A linear rail's 16 mm steel shaft, 350 mm long, must be held straight along its whole length, with its axis 25 mm above a flat machine bed. Three M5 × 20 cap screws pull it down from below, at mid-length and 150 mm to each side, with 3.5 kN each; their heads are 8.5 mm wide and 5 mm high, on washers 8.8 mm wide and 1.6 mm thick, and the shaft's threads run from 2.5 to 10 mm above its underside. The bed has M5 threads 15 mm to each side of the centreline at the same three stations. Two carriages, each 45 mm long, wrap the shaft except for an 80° opening toward the bed, and their undersides run 14 mm above it. Each may load the shaft with 766 N down or sideways or 383 N of lift, also with both together at one end. The piece may weigh 300 g, and 20,000 are needed a year.

The section is constant along the length, so it is extruded in aluminium 6063-T6, sawn, drilled and anodised. It weighs about 240 g; steel would weigh nearly three times as much.

A 145° vee centres the shaft and touches it 2.4 mm to each side, so the web needs only 8 mm at the top and passes through the carriages' opening. The price is clamping force: with both carriages at one end and no friction, the end screw would need 766 / tan 17.5° × (152.5 + 107.5) / 150 = 4.2 kN. It gives 3.5 kN, so friction in the vee must hold the rest.

The screws seat in a channel 7 mm deep, which leaves 0.4 mm between heads and bed and puts their tips 8.4 mm into the shaft. The web widens to 19 mm at the foot to leave walls of about 3 mm beside the channel. The foot is 40 mm wide and 4 mm thick, so M5 cap heads on it stay 5 mm below the carriages. A fine line along each row marks the 5.5 mm holes.

The part in build123d (millimetres):

```python
"""Support."""

from math import cos, radians, tan
from build123d import *

LENGTH, AXIS_H = 350, 25
SHAFT_D = 16
HOLE_PITCH, HOLE_COUNT = 150, 3
FOOT_W, FOOT_T, FOOT_HOLE_SPAN, FOOT_SINK = 40, 4, 30, 6.5
WEB_ROOT_W, WEB_TOP_W = 19, 8
VEE_ANGLE, VEE_GROOVE_W, VEE_GROOVE_DEPTH = 145, 2, 0.4  # the shaft's seat
TUNNEL_W, TUNNEL_ROOF_W, TUNNEL_H = 15, 10, 7
LINE_DEPTH = 0.4  # vee line along each row of foot holes
CORNER_R = 0.5  # of the extruded section
M5_CLEAR = 5.5


def support_section():
    slope = radians(90 - VEE_ANGLE / 2)
    vee_root = AXIS_H - SHAFT_D / 2 / cos(slope)
    with BuildSketch() as section:
        Polygon((0, TUNNEL_H), (TUNNEL_ROOF_W / 2, TUNNEL_H), (TUNNEL_W / 2, 0), (FOOT_W / 2, 0), (FOOT_W / 2, FOOT_T),
                (WEB_ROOT_W / 2, FOOT_T), (WEB_TOP_W / 2, vee_root + WEB_TOP_W / 2 * tan(slope)), (0, vee_root), align=None)
        mirror(about=Plane.YZ)
        fillet(section.vertices().filter_by(lambda v: abs(v.X) > VEE_GROOVE_W), CORNER_R)
        with Locations((0, vee_root)):
            Rectangle(VEE_GROOVE_W, 2 * VEE_GROOVE_DEPTH, mode=Mode.SUBTRACT)
        with Locations((0, FOOT_T)), GridLocations(FOOT_HOLE_SPAN, 0, 2, 1):
            RegularPolygon(LINE_DEPTH, 4, mode=Mode.SUBTRACT)
    return section.sketch


with BuildPart() as support:
    extrude(Plane.YZ * support_section(), LENGTH / 2, both=True)
    with Locations((0, 0, FOOT_T)), GridLocations(HOLE_PITCH, FOOT_HOLE_SPAN, HOLE_COUNT, 2):
        CounterSinkHole(M5_CLEAR / 2, FOOT_SINK / 2, counter_sink_angle=90)
    with GridLocations(HOLE_PITCH, 0, HOLE_COUNT, 1):
        Hole(M5_CLEAR / 2)  # for the shaft screws

result = support.part
```
